- The hub on which 241.3 mm wide aerial film is wound, in a supply cassette and in a take-up.
- Film starts on a 152 mm diameter.
- Datum: the middle of the core, on its axis. A 3 mm side flange lies against each end, at 123 mm either way.
- Through each flange comes a disc with a 131.94 mm spigot, which reaches 6 mm into the core and centres it.
- Four M5 screws hold each disc, on a 142 mm circle, the first at 45 degrees. They enter the core by 8 to 11 mm.
- A full roll weighs 26 kg; the drive is rated at 5.4 N m.
- Four a year.

The screws decide the wall, not the film. An M5 thread on a 142 mm circle leaves 2.5 mm of metal outside it and 2.5 mm towards the 132 mm spigot seat. A 130 mm bore carries nearly that wall, 11 mm, along the whole 246 mm length. Bending from 26 kg is then far below 1 MPa.

At four a year the core is turned from 6061-T6 in two chuckings, which gives each end its seat and face together. Each seat is 9 mm deep for a 6 mm spigot, so the disc pulls up on the flange and never bottoms. The threads run deeper than the longest screw. The core is 4.7 mm longer than the film is wide, so film edges do not rub both flanges. The surface is black anodised.

CAD program (CadQuery, mm):

```python
"""Terrain core."""

import cadquery as cq

PITCH = {3: 0.5, 4: 0.7, 5: 0.8, 6: 1, 8: 1.25, 10: 1.5}  # ISO coarse threads
LEAD_IN = 0.5


def tapped(places, d, length):
    """Threads for screws that enter by up to this length, with the tap's lead and the drill's run-out."""
    depth = length + 2 * PITCH[d]
    return places.cboreHole(round(d - PITCH[d] + 0.01, 1), d, depth, depth + 3 * PITCH[d])


TERRAIN_FILM = 241.3
STAR_FILM = 70
SUPPLY_ROLL_R, STAR_ROLL_R, CORE_D = 170, 140, 152
CORE_TUBE = 130
CORE_BORE = 132
SPOOL_CIRCLE = 142
SPIGOT = 9
FILMS = {  # core length, radius of the full roll, film width
    "Terrain": (246, SUPPLY_ROLL_R, TERRAIN_FILM),
    "Star": (74, STAR_ROLL_R, STAR_FILM),
}


def spool_seats(core, end):
    """Where the four screws of one end enter the core, the first at 45 degrees."""
    return core.faces(end).workplane(origin=(0, 0, 0)).polarArray(SPOOL_CIRCLE / 2, 45, 360, 4)


film = "Terrain"

half = FILMS[film][0] / 2
tube = cq.Workplane("XY").circle(CORE_D / 2).circle(CORE_TUBE / 2).extrude(half, both=True)
for end in (">Z", "<Z"):
    tube = tube.faces(end).workplane(origin=(0, 0, 0)).hole(CORE_BORE, SPIGOT)
    tube = tube.faces(end).edges().chamfer(LEAD_IN)
    tube = tapped(spool_seats(tube, end), 5, 11)

result = tube
```
